Precooled drinking water has to reach a coil at the bottom of a tank from a joint high above it. This part makes that connection. Heights are from the shell's lower rim, and x and y from the tank's axis.

- Above: a 6.35 mm copper tube arrives on the axis and needs a 10 mm deep joint with its mouth at 450 mm, away from the tank's foam.
- The tank's top head has an 8.04 mm hole on the axis, near 222 mm. The head is lowered over this part.
- Below: the coil's open end is at x = 50.9, y = -3, height 14 mm. It points toward -y and has an 8.03 mm bore.
- The shell's bore is 111.3 mm. The bottom head's rim is at 8 mm.
- An 11.1 mm tube stands at y = -40.6 and an 11.1 mm well at y = 40.6, both at x = 0.
- Drinking water, up to 7 bar; furnace-brazed.
- 3,000 a year.

Both joints can be made without fittings if the tube has the right size. Copper tube of 7.94 × 0.75 mm slips into the coil's 8.03 mm bore, and its own 6.44 mm bore takes the 6.35 mm supply tube. It is bent on a tube bender with about 20 mm of straight tube beyond the last bend, for the clamp to grip, and then cut to length.

The long leg stays straight on the axis, so the head can slide down over it. At the bottom the tube turns outward, then bends back through 128° to enter the coil along its winding direction.

The bend radius is 17 mm, about twice the diameter. The outer bend reaches 55.2 mm from the axis, just inside the shell's 55.65 mm. It leaves 5 mm straight at the end, enough to push 3 mm into the coil. That short lap is acceptable because there is tank water on both sides of the joint. The lower leg clears the bottom head's rim by 2 mm.

The model, in CadQuery:

```python
"""Tank inlet. The tank's axis is at x = 86, y = 25, and the shell's lower rim at z = 50."""

import cadquery as cq

EVAPORATOR_D = 7.938
WATER_D = 9.525
TUBE_WALL = 0.75
INLET_D = EVAPORATOR_D
TANK = cq.Vector(86, 25, 0)
TANK_D = 114.3
TANK_WALL = 1.5
INNER_R = (TANK_D - WATER_D) / 2 - TANK_WALL
PORT_TOP = 500  # the tubes end 200 above the foam, which keeps the torch's heat from it
BEND_RADIUS = 17

EVAPORATOR_LOW = 64

route = [
    TANK + cq.Vector(0, 0, PORT_TOP),
    TANK + cq.Vector(0, 0, EVAPORATOR_LOW),
    TANK + cq.Vector(INNER_R, -40, EVAPORATOR_LOW),
    TANK + cq.Vector(INNER_R, 0, EVAPORATOR_LOW),
]
path = cq.Wire.makePolygon(route).fillet(BEND_RADIUS)

result = (
    cq.Workplane("XY", origin=route[0].toTuple())
    .circle(INLET_D / 2)
    .circle(INLET_D / 2 - TUBE_WALL)
    .sweep(path)
)
```
